- Keeps a nut captive at one corner of a heatsink, and carries a wire latch. 40,000 a year.
- Datum: stud axis on the base's top face; x outboard, y toward the fins.
- Nut: 8.2 mm body, 9.2 x 2.1 mm collar at its foot. It must turn, lift 2 to 5 mm, and be replaceable by hand.
- Wire, 1.5 mm: pivot along y at x -7, z 0.85. Its arms rise at y -6 and 7.15, leaning outboard when locked, the front one at 49° to the base and the rear one at 53°; stop them there. They swing 24° inboard, until the wire's leg meets the base. The leg, which ends in the latch's hook, bends down from the pivot at y -3.45. The front arm starts 2.3 mm above the pivot, from a tail turned in to y -3.1. The front arm springs toward the holder with about 8 N and should snap between both positions.
- A pull on the latch lifts the pivot's fin end with 30 N.
- Base frame: 2.15 mm holes at (5.3, -2.8) and (-4.6, 4.6), opening 2.3 mm down into 5 mm pockets, 2.2 deep. A notch for the wire's leg spans x -11.8 to -3.8, from the front end back to y -2.75.
- Limits: fins at y 8.75, a rib at x 8.3.
- UL 94 V-0, 75 °C.

One moulding can do both jobs if it is springy, so I choose unfilled PA6 in a V-0 grade. Two fingers, 3.4 mm wide and 0.75 mm thick, stand free round the bore. Their barbs overlap the collar by 0.35 mm, which strains them about 1.4% as the nut snaps past. The barbs sit 3.8 mm above the resting collar, and that sets the lift. A tall wall behind the outer finger stops it from being overbent.

The pivot runs in a tunnel 1.7 mm wide and high, open downward and closed by the base. Bore and tunnel then need no slide in the mould. A hood over the tunnel takes the wire's lift and squeeze.

Sloped posts stop the locked arms. A ridge about 1 mm high, with 35° flanks, lies midway along the front arm's swing, so the arm rests on one side or the other. Two 2 mm pegs are heat staked in the base's pockets, with heads 1.8 mm high that stay inside.

The part in CadQuery (millimetres):

```python
"""Right holder."""

from math import asin, atan2, cos, degrees, hypot, radians, sin, tan
import cadquery as cq

STUD_X = 57.6 / 2
BASE = 4.5
NOTCH_OUT = 25
POCKET_DEPTH = 2.2
OUTER_PEG = (5.3, -2.8)  # from the stud: outward, and toward the fins
INNER_PEG = (-4.6, 4.6)
COLLAR_D, COLLAR_H = 9.2, 2.1
WIRE_D = 1.5
PIVOT_X = -7  # from the stud
HANDLE, LEAN = 22.6, 53
FRONT_ARM = -6
REAR_ARM = 7.15
TAIL_Z = 2.3
DRAFT, PLAY, NUT_PLAY, ROOT_R = 0.6, 0.2, 0.12, 0.3
SILL, FOOT, LOW, EAVES, TALL = 1, 1.9, 5.4, 5.7, 8  # heights
WALL, RIM_R = 1.1, 6.2
FOOT_X, FOOT_FRONT, FOOT_CUT, FOOT_R, NOSE, NOSE_X = 7.4, -5.5, (2, 1.4), 3, -7.5, -5.2
MOUTH = (-0.3, 3.6)  # only a sill crosses here, in front of the collar
POST = (-3.4, -1)  # its slope stops the locked handle's front arm
REAR_POST_X, BACK = -4.6, 7.9  # a second post stops the rear arm
THRUST_TOP, REAR_RELIEF = 3.9, 0.3  # the rear arm rubs only on a pad near the pivot
LOW_WALL = (-50, 38)  # degrees round the stud: start and arc
HOOD_X = -9.8  # one hood runs over the pivot from arm to arm, and bears the wire's pinch
FRONT_ROOM = (-8.9, -5.6, -2.7, 4.85)  # under the hood, for tail and leg: from x, to x, back to y, up to z
REAR_ROOM = (-7.85, -5.6, 5.2, 3.3)  # for the bend of the rear arm
FINGER_ANGLES, FINGER_W, FINGER_T, FINGER_ROOT, FINGER_SLIT = (25, 168), 3.4, 0.75, 0.8, 0.8  # two spring fingers
FINGER_POCKETS = (6.5, 7.25)  # how far each pocket reaches from the stud
GUARD_R, GUARD = 6.3, (30, 80)
BARB_R, BARB_ARC, BARB_RAMP, LEAD_IN = 4.25, 36, 30, 0.5  # barbs guide the nut's body and catch its collar; a worn nut is pulled out, or lifted and tipped inward
FLOAT = 3.8  # the stud may lift the nut so far, and the handle still passes over it
DETENT_AT, DETENT_L, DETENT, DETENT_FLANK, CREST_R = 4.2, 1.4, 1.1, 35, 0.5  # a ridge: along the front arm from its tail, length, height, slope
PEG_D, HEAD_D, HEAD_TIP, HEAD_H = 2, 3.4, 1.5, 1.8  # heat staked under the frame
BORE_R = COLLAR_D / 2 + NUT_PLAY
SLOPE = TALL * tan(radians(DRAFT))
FINGER_BACK = BORE_R + SLOPE + FINGER_T
SLOT = WIRE_D + PLAY
PIVOT_Z = SLOT / 2  # the frame shuts the tunnel, and carries the pivot when the hook is pulled
HANDLE_X, HANDLE_Z = HANDLE * cos(radians(LEAN)), HANDLE * sin(radians(LEAN))
SLOT_IN, SLOT_OUT = PIVOT_X - SLOT / 2, PIVOT_X + SLOT / 2
FRONT_CHEEK, REAR_CHEEK = FRONT_ARM + WIRE_D / 2, REAR_ARM - WIRE_D / 2
NOTCH_GAP, LEG_DROP = NOTCH_OUT - STUD_X - PIVOT_X, BASE + PIVOT_Z
SWING = degrees(atan2(NOTCH_GAP, LEG_DROP) - asin(WIRE_D / 2 / hypot(NOTCH_GAP, LEG_DROP)))  # until the leg meets the frame
BARB_Z, LAND_TOP = COLLAR_H + FLOAT, TALL - LEAD_IN


def polar(r, angle):
    """The (x, y) of a point round the stud."""
    return r * cos(radians(angle)), r * sin(radians(angle))


def arc_of(profile, start, arc):
    """An (r, z) profile, revolved through part of a turn round the stud."""
    return (
        cq.Workplane("XZ")
        .polyline(profile)
        .close()
        .revolve(arc, (0, 0, 0), (0, 1, 0))
        .rotate((0, 0, 0), (0, 0, 1), start)
    )


def sector(inside, outside, height, start, arc):
    """A curved wall round the stud, with draft."""
    middle, end = start + arc / 2, start + arc
    return (
        cq.Workplane("XY")
        .moveTo(*polar(outside, start))
        .threePointArc(polar(outside, middle), polar(outside, end))
        .lineTo(*polar(inside, end))
        .threePointArc(polar(inside, middle), polar(inside, start))
        .close()
        .extrude(height, taper=DRAFT)
    )


def detent():
    """It lies along the wire's front arm, midway between locked and unlocked; the arm presses on one flank or the other."""
    arm = cq.Location((PIVOT_X, FRONT_CHEEK, PIVOT_Z), (0, 1, 0), -SWING / 2) * cq.Location(
        (0, 0, TAIL_Z), (0, 1, 0), degrees(atan2(HANDLE_X, HANDLE_Z - TAIL_Z))
    )
    half = DETENT / tan(radians(DETENT_FLANK))
    ridge = (
        cq.Workplane("XY")
        .polyline([(-half, PLAY), (-half, 0), (0, -DETENT), (half, 0), (half, PLAY)])
        .close()
        .extrude(DETENT_L)
        .edges("|Z")
        .edges("<Y")
        .fillet(CREST_R)
    )
    return cq.Workplane(obj=ridge.val().moved(arm * cq.Location((0, 0, DETENT_AT))))


def holder_rooms():
    """The nut's bore with a flat at each finger, the pivot's tunnel and the rooms at its ends; all are open downward."""
    bore = cq.Sketch().circle(BORE_R + SLOPE)
    for angle in FINGER_ANGLES:
        bore = (
            bore.push([polar((BORE_R + SLOPE) / 2, angle)])
            .rect(BORE_R + SLOPE, FINGER_W + 2 * PLAY, angle)
            .reset()
        )
    rooms = cq.Workplane("XY").placeSketch(bore.clean()).extrude(TALL, taper=DRAFT)
    tunnel = (SLOT_IN, SLOT_OUT, FRONT_CHEEK, SLOT)
    for (x0, x1, y, height), end in ((tunnel, REAR_CHEEK), (FRONT_ROOM, FRONT_CHEEK - PLAY), (REAR_ROOM, REAR_CHEEK + PLAY)):
        rooms = rooms.union(
            cq.Workplane("XY")
            .moveTo(x0, min(y, end))
            .rect(x1 - x0, abs(end - y), centered=False)
            .extrude(height, taper=DRAFT)
        )
    return rooms


def handed(shape, hand):
    """A holder's own x runs through its outer finger; the left holder is the mirror image of the right."""
    turned = shape.rotate((0, 0, 0), (0, 0, 1), -FINGER_ANGLES[0])
    return turned if hand > 0 else turned.mirror("YZ")


hand = 1
staked = True

back, ridge = REAR_CHEEK - REAR_RELIEF, detent().val().BoundingBox()

# housing between the wire's two arms, with hood and posts
holder = (
    cq.Workplane("XY")
    .polyline([
        (HOOD_X, FRONT_CHEEK), (POST[0], FRONT_CHEEK), (POST[0], NOSE), (POST[1], NOSE), (POST[1], -RIM_R), (MOUTH[0], -RIM_R),
        (MOUTH[0], 0), (POST[1], 0), (POST[1], BACK), (REAR_POST_X, BACK), (REAR_POST_X, back), (HOOD_X, back),
    ])
    .close()
    .extrude(TALL, taper=DRAFT)
)

# foot and sill; the foot has a window under the detent
window_front = ridge.ymin - PLAY / 2
foot = (
    cq.Workplane("XY")
    .polyline([
        (NOSE_X, NOSE), (MOUTH[0], NOSE), (MOUTH[0], 0), (MOUTH[1], 0), (MOUTH[1], FOOT_FRONT),
        (FOOT_X - FOOT_CUT[0], FOOT_FRONT), (FOOT_X, FOOT_FRONT + FOOT_CUT[1]), (FOOT_X, BACK),
        (REAR_POST_X, BACK), (REAR_POST_X, 0), (NOSE_X, 0),
        (NOSE_X, FRONT_CHEEK), (POST[0], FRONT_CHEEK), (POST[0], window_front), (NOSE_X, window_front),
    ])
    .close()
    .extrude(FOOT)
    .edges("|Z")
    .edges(">XY")
    .fillet(FOOT_R)
)
sill = cq.Workplane("XY").circle(BORE_R + WALL).extrude(SILL)
holder = (
    holder.union(foot)
    .union(sill)
    .edges("|Y")
    .edges(cq.selectors.BoxSelector((MOUTH[0] - 0.1, -BORE_R, SILL - 0.1), (MOUTH[1] + 0.1, 0, SILL + 0.1)))
    .fillet(ROOT_R)
)
holder = holder.union(sector(BARB_R, RIM_R, LOW, *LOW_WALL))

# each finger stands free in a pocket
for angle, reach in zip(FINGER_ANGLES, FINGER_POCKETS):
    root = cq.Plane((0, 0, FINGER_ROOT), (*polar(1, angle), 0), (0, 0, 1))
    pocket_w = FINGER_W + 2 * FINGER_SLIT
    pocket = (
        cq.Workplane(root)
        .center(reach / 2, 0)
        .rect(reach, pocket_w)
        .workplane(offset=TALL)
        .rect(reach + 2 * SLOPE, pocket_w + 2 * SLOPE)
        .loft()
    )
    finger = (
        cq.Workplane(root)
        .center(FINGER_BACK - (FINGER_T + PLAY) / 2, 0)
        .rect(FINGER_T + PLAY, FINGER_W)
        .extrude(TALL - FINGER_ROOT, taper=DRAFT)
    )
    holder = (
        holder.cut(pocket)
        .union(finger)
        .edges(cq.selectors.NearestToPointSelector((*polar(FINGER_BACK, angle), FINGER_ROOT)))
        .fillet(ROOT_R)
    )
holder = holder.union(sector(GUARD_R, GUARD_R + WALL, TALL, *GUARD))

# the posts slope under the arms
for y, root, way in ((FRONT_CHEEK + SLOPE, TAIL_Z, 1), (back - SLOPE, 0, -1)):
    holder = holder.cut(
        cq.Workplane(cq.Plane((PIVOT_X, y, PIVOT_Z + root), (HANDLE_X, 0, HANDLE_Z - root), (0, -1, 0)))
        .moveTo(0, -WIRE_D / 2)
        .rect(HANDLE, TALL, centered=False)
        .extrude(way * TALL)
    )

# detent, roof, and the pad that the rear arm rubs on
holder = holder.union(detent())
roof = (
    cq.Workplane("XZ")
    .polyline([(HOOD_X, EAVES), (SLOT_OUT, TALL), (0, TALL), (0, 2 * TALL), (HOOD_X, 2 * TALL)])
    .close()
    .extrude(BACK, both=True)
)
pad = (
    cq.Workplane("XY")
    .moveTo(SLOT_IN - WALL, REAR_CHEEK - WALL)
    .rect(REAR_POST_X - SLOT_IN + WALL + PLAY, WALL, centered=False)
    .extrude(THRUST_TOP, taper=DRAFT)
)
holder = holder.cut(roof).union(pad)

# bore, and a barb on each finger
holder = holder.cut(holder_rooms())
deep, ramp = BORE_R + FINGER_T / 2, tan(radians(BARB_RAMP))
for angle in FINGER_ANGLES:
    holder = holder.union(
        arc_of([(deep, BARB_Z - (deep - COLLAR_D / 2) * ramp), (deep, TALL), (COLLAR_D / 2, TALL), (BARB_R, LAND_TOP),
                (BARB_R, BARB_Z + (COLLAR_D / 2 - BARB_R) * ramp)], angle - BARB_ARC / 2, BARB_ARC)
    )

# pegs: as moulded, they are longer by what their heads take
grip, spare = BASE - POCKET_DEPTH, HEAD_H * (HEAD_D**2 + HEAD_D * HEAD_TIP + HEAD_TIP**2) / 3 / PEG_D**2
holder = holder.union(
    cq.Workplane(cq.Plane((0, 0, 0), (1, 0, 0), (0, 0, -1)))
    .pushPoints([(x, -y) for x, y in (OUTER_PEG, INNER_PEG)])
    .circle(PEG_D / 2)
    .extrude(grip if staked else grip + spare, taper=DRAFT)
)
if staked:
    for peg in (OUTER_PEG, INNER_PEG):
        head = cq.Solid.makeCone(HEAD_D / 2, HEAD_TIP / 2, HEAD_H, cq.Vector(*peg, -grip), cq.Vector(0, 0, -1))
        holder = holder.union(cq.Workplane(obj=head))

result = handed(holder, hand)
```
